- Spans the two side wings of a toy robot's tail and carries small lamps or the end of a clear panel.
- Datum: the line through one 4 mm hole in each wing. The wings' inner faces are 48.5 mm apart, and their edges run 5 mm from this line.
- Used level in one place and tilted 25° about the datum line in another.
- Lamps and panel are held by M3.5 screws 10 mm on each side of the middle. They must sit clear of the wings' edges.
- The panel is 40 mm wide and may lie on either face.
- No spanner reaches between the wings once the panel is on.
- Carries less than 50 g.
- 4,000 a year, for indoor toys.

Using one screw per wing lets the same part sit level or tilted, so both places share one piece. It is a shallow U, 10 mm wide, pierced, tapped and bent in a progressive die from 0.76 mm DC01, then zinc plated.

It is 48.5 mm across the outside, to fit between the wings. The face stands 7 mm from the screw line, which in the level position puts it 2 mm beyond the wings' edges. Between the lips there are 47 mm, room for the 40 mm panel.

Since nuts can't be held in there, the lips have extruded holes tapped M3.5. A 1 mm rise on the 0.76 mm sheet gives nearly three turns of thread, enough for so light a load. The rises point inward, so the lips lie flat on the wings.

The face has three 4 mm holes at 10 mm pitch. The outer two are used.

The model, in FreeCAD:

```python
"""Tail bridge. The origin is the middle of the face's outer side, and the lips rise along +z; the screw line runs along x at z = 7."""

import FreeCAD as App
import Part
from FreeCAD import Vector

PITCH = 10
WIDTH = 10
SHEET = 0.76  # 22 gauge
BEND_R = 0.8
HOLE = 4
END = WIDTH / 2  # from a strip's last hole to its end
THREAD = 3.5
BOSS_RISE = 1
TAIL_W = 50
BRIDGE_H = 7
X = Vector(1, 0, 0)
Z = Vector(0, 0, 1)
HALF = SHEET / 2


def block(half_gap, bottom, radius):
    """A block wider and taller than the bridge, with its two lower edges along y rounded."""
    width, height = WIDTH + 2, BRIDGE_H + END + 2
    box = Part.makeBox(2 * half_gap, width, height, Vector(-half_gap, -width / 2, bottom))
    edges = [
        e for e in box.Edges
        if abs(e.CenterOfMass.z - bottom) < 1e-4 and abs(abs(e.CenterOfMass.x) - half_gap) < 1e-4
    ]
    return box.makeFillet(radius, edges)


def round_end():
    """The strip's outline seen along x, its end rounded about the hole."""
    x, y = -TAIL_W / 2, WIDTH / 2
    low_left, low_right = Vector(x, -y, -1), Vector(x, y, -1)
    left, right = Vector(x, -y, BRIDGE_H), Vector(x, y, BRIDGE_H)
    outline = Part.Wire([
        Part.LineSegment(low_left, low_right).toShape(),
        Part.LineSegment(low_right, right).toShape(),
        Part.Arc(right, Vector(x, 0, BRIDGE_H + END), left).toShape(),
        Part.LineSegment(left, low_left).toShape(),
    ])
    return Part.Face(outline).extrude(X * TAIL_W)


half_gap = TAIL_W / 2 - SHEET
part = block(half_gap, 0, BEND_R + SHEET).common(round_end())
part = part.cut(block(half_gap - SHEET, SHEET, BEND_R))

# Kit holes
holes = [
    Part.makeCylinder(HOLE / 2, 3 * SHEET, Vector(k * PITCH, 0, -SHEET), Z)
    for k in (-1, 0, 1)
]
part = part.cut(holes)

# Extruded holes with the kit's thread; each rises from the sheet's middle
taps = [
    Part.makeCylinder(
        (THREAD + SHEET) / 2,
        HALF + BOSS_RISE,
        Vector(side * (half_gap - HALF), 0, BRIDGE_H),
        X * -side,
    )
    for side in (-1, 1)
]
part = part.fuse(taps).removeSplitter()
part = part.cut(Part.makeCylinder(THREAD / 2, TAIL_W, Vector(-TAIL_W / 2, 0, BRIDGE_H), X))

result = part
Part.show(result)
```
